A grinding head turns on its base about a vertical axis, and the operator sets the angle to one degree. Design the scale for that joint.

It sits on the base, on a turned step of 77.95 mm diameter that rises 12 mm from an 88 mm shoulder to the swivel face. The head's column has an 88 mm round foot that turns on this face and is clamped down with about 17 kN. None of that force may pass through the scale. A pointer is fixed to the rim of the foot, with its nose flush with the foot's lower face.

With the column in place, the fitter must be able to turn the scale until a main mark stands under the pointer, and then hold it there for good. Expect abrasive dust, oil and wiping with rags. We need 500 a year.

Zeroing after assembly calls for a loose ring instead of marks cut in the base. I turn it from C45 and finish it in satin chrome, which resists rust and wiping.

The 78 mm bore has 0.05 mm of play on the step, so the ring turns by hand without wandering. It is 11.8 mm high on a 12 mm step. The 0.2 mm gap keeps the clamping force out of it and lets the foot turn freely. The outside is 88 mm, flush with the foot, so the marks start right under the pointer's nose.

One mark a degree puts them π × 88 / 360 = 0.77 mm apart. They are V-grooves 0.15 mm deep and about 0.3 mm wide, 2.2 mm long, with 3.5 and 4.5 mm at every 5 and 10°.

An M3 thread goes through the 5 mm wall opposite the pointer. A 4 mm set screw disappears in it. The thread lies 6.5 mm below the top edge, clear of the longest marks.

The model, in FreeCAD:

```python
"""Swivel scale."""

import math

import FreeCAD as App
import Part
from FreeCAD import Vector

LEAD_IN = 0.6
BASE_RING = (88, 78, 12)
RING_GAP = 0.2  # keeps a ring clear of the face that turns over it
RING_SCREW_Z = -6.5
TICK_DEPTH, TICK_L = 0.15, {10: 4.5, 5: 3.5, 1: 2.2}

Z_AXIS = Vector(0, 0, 1)


def rod(d, z0, z1):
    return Part.makeCylinder(d / 2, abs(z1 - z0), Vector(0, 0, min(z0, z1)))


def rims(shape, *circles):
    """The shape's edges that lie on these (diameter, z) circles about z."""
    return [e for e in shape.Edges if isinstance(e.Curve, Part.Circle) for d, z in circles
            if abs(e.Curve.Radius - d / 2) < 1e-4 and (e.Curve.Center - Vector(0, 0, z)).Length < 1e-4]


def tick_length(degree):
    return next(length for every, length in TICK_L.items() if degree % every == 0)


def tick(length, depth):
    """A V-groove's cutter, down along z from the origin."""
    side = depth * math.sqrt(2)
    box = Part.makeBox(side, side, length, Vector(-side / 2, -side / 2, -length))
    return box.rotated(Vector(0, 0, 0), Z_AXIS, 45)


def make_ring(d, seat, width):
    """A scale ring; its ticks start at the edge z = 0, which faces the pointer."""
    ring = rod(d, 0, RING_GAP - width).cut(rod(seat, 0, -width))
    ring = ring.makeChamfer(LEAD_IN, rims(ring, (seat, RING_GAP - width)))
    ring = ring.cut(Part.makeCylinder(3 / 2, d, Vector(0, 0, RING_SCREW_Z), Vector(-1, 0, 0)))  # M3
    ticks = [
        tick(tick_length(a), TICK_DEPTH).translated(Vector(d / 2, 0, 0)).rotated(Vector(0, 0, 0), Z_AXIS, a)
        for a in range(360)
    ]
    return ring.cut(ticks)


result = make_ring(*BASE_RING)
Part.show(result)
```
